On each leg of a walking robot, the first joint's driven sleeve carries the second joint's housing, and this link joins them so that their axes cross at right angles. With z along the first axis and x up from it, the sleeve offers a flat 34 mm wide at x = 26.5, from z = 74.5 to its end at 97.5 (outer edge bevelled 1.3 mm), and the housing a flat that faces back at z = 107, centred on the axis; each flat has four M3 threads, 28 mm apart in y and 16 the other way, with two 3 mm dowels 28 mm apart in y midway between them. A 3.6 mm wire bundle, whose plugs need 8 mm, passes along the axis; the foot can push up with 180 N at z = 395; the site is dusty, and twelve are needed a year.

The foot's force bends the corner of this link with 180 × 0.295 = 53 N m, so I mill an L from solid 7075-T6, 36 mm wide. The foot on the sleeve is 10 mm thick. The plate fills z = 97.8 to 107, which leaves 0.3 mm to the sleeve's end. Beside the plate's 6 mm counterbores 24 mm of width remain: 53,000 / (24 × 9.2² / 6) = 157 MPa, about a third of yield; the peaks at the counterbores' rims are higher and still to be tested. The inside corner has a 1.5 mm radius, for which the sleeve's bevel makes room.

The plate's screw heads are sunk 3.7 mm, because the sleeve's end lies only 0.3 mm away. At each flat one dowel has a round hole and the other a slot, so small errors in pitch don't jam. A 10 mm hole on the axis leaves room for a thin liner round the 8 mm that the plugs need.

The model, in OpenSCAD:

```openscad
// Shoulder adapter. From one module's driven sleeve to the housing of the next, whose axis crosses it.

$fn = 96;
eps = 0.01;

HIP_DROP = 98;  // along a module's axis, from the middle of its housing's side mount to the next module's axis
CLEAR = 3.4;  // M3
HEAD = 6;
FOOT = 5.5;  // what the plate keeps under its screws' heads; the foot on the sleeve keeps 2 more
PAD_WIDTH = 34;  // a side mount: four M3 screws and two dowels
PAD_PITCH = 16;
PAD_SPAN = 28;
PAD_SCREWS = [for (u = [-1, 1], v = [-1, 1]) [u * PAD_PITCH / 2, v * PAD_SPAN / 2]];
PAD_DOWELS = [for (v = [-1, 1]) [0, v * PAD_SPAN / 2]];
DOWEL_SLIP = 3.02;
DOWEL_SLOT = 4;  // a link has one round hole and one slot along the dowels' line, both countersunk
DOWEL_LEAD = 3.8;
HOUSING_MOUNT = 42;
STACK_FROM = 37;
BEARING_W = 7;
BEARING_RIB = 1.5;
HUB_SHOULDER = 1.5;
SLEEVE_BOSS = 0.5;
SLEEVE_LUGS = 23;

// the joint module
stack = 8;
spline_d = 50;
cup_d = 36.4;
cup_length = 23;
floor_thickness = 4.5;

// across
housing_d = spline_d + 14;
carrier_bore = round(cup_d + 1.6);
carrier_d = carrier_bore + 7;
sleeve_d = carrier_d + 6;
HOUSING_PAD = housing_d / 2 + 1;
SLEEVE_PAD = sleeve_d / 2 + 1;

// along
stack_to = STACK_FROM + stack;
spline_from = stack_to + 7.5;
cup_end = spline_from + cup_length;
carrier_end = cup_end + HUB_SHOULDER + 2 * BEARING_W + BEARING_RIB;
SLEEVE_END = carrier_end + SLEEVE_BOSS + floor_thickness;
SLEEVE_MOUNT = SLEEVE_END - SLEEVE_LUGS / 2;
LUG_FROM = SLEEVE_END - SLEEVE_LUGS;

NEXT_AXIS = HOUSING_MOUNT + HIP_DROP;
ADAPTER_FACE = NEXT_AXIS - HOUSING_PAD;
ADAPTER_PLATE = SLEEVE_END + 0.3;
ADAPTER_TAIL = 13;
ADAPTER_HOLE = 10;
SHOULDER_FOOT = 10;  // the shoulder adapter's foot bears the whole leg's bending moment
ADAPTER_FILLET = 1.5;
CORNER = 3;

thick = SHOULDER_FOOT;
plate = ADAPTER_FACE - ADAPTER_PLATE;
outside = SLEEVE_PAD + thick;
half = PAD_WIDTH / 2 + 1;

// Cutters go down from a face at z = 0.
module holes(places, d, depth) {
    for (p = places)
        translate([p[0], p[1], -depth])
            cylinder(d = d, h = depth + eps);
}

// In the face that meets a module's pad: the round hole sets the place, the slot only the angle.
module dowel_holes(depth) {
    holes([PAD_DOWELS[0]], DOWEL_SLIP, depth);
    hull()
        for (s = [-1, 1])
            holes([PAD_DOWELS[1] + [0, s * (DOWEL_SLOT - DOWEL_SLIP) / 2]], DOWEL_SLIP, depth);
    for (p = PAD_DOWELS)
        translate([p[0], p[1], -DOWEL_LEAD / 2])
            cylinder(r1 = 0, r2 = DOWEL_LEAD / 2 + eps, h = DOWEL_LEAD / 2 + eps);
}

// The holes in a link that meet a module's pad.
module link_foot(depth) {
    holes(PAD_SCREWS, CLEAR, depth);
    dowel_holes(depth);
}

module side_outline() {
    offset(r = -ADAPTER_FILLET) offset(delta = ADAPTER_FILLET)
        polygon([
            [-ADAPTER_TAIL, ADAPTER_FACE],
            [-ADAPTER_TAIL, ADAPTER_PLATE],
            [SLEEVE_PAD, ADAPTER_PLATE],
            [SLEEVE_PAD, LUG_FROM],
            [outside, LUG_FROM],
            [outside, ADAPTER_FACE]
        ]);
}

// Rounded at the tail, square at the foot.
module top_outline() {
    hull() {
        for (s = [-1, 1])
            translate([CORNER - ADAPTER_TAIL, s * (half - CORNER)])
                circle(CORNER);
        translate([0, -half])
            square([outside + 1, 2 * half]);
    }
}

module body() {
    intersection() {
        rotate([90, 0, 0])
            linear_extrude(2 * half + 2, center = true)
                side_outline();
        translate([0, 0, LUG_FROM - 1])
            linear_extrude(ADAPTER_FACE - LUG_FROM + 2)
                top_outline();
    }
}

difference() {
    body();

    // foot on the sleeve
    translate([SLEEVE_PAD, 0, SLEEVE_MOUNT])
        rotate([0, -90, 0])
            link_foot(thick + eps);
    if (thick > FOOT)
        translate([outside, 0, SLEEVE_MOUNT])
            rotate([0, 90, 0])
                holes(PAD_SCREWS, HEAD, thick - FOOT - 2);

    // plate under the next housing
    translate([0, 0, ADAPTER_PLATE])
        rotate([180, 0, 0]) {
            holes(PAD_SCREWS, CLEAR, plate + eps);
            holes(PAD_SCREWS, HEAD, plate - FOOT);
            holes([[0, 0]], ADAPTER_HOLE, plate + eps);
        }
    translate([0, 0, ADAPTER_FACE])
        dowel_holes(plate + eps);
}
```
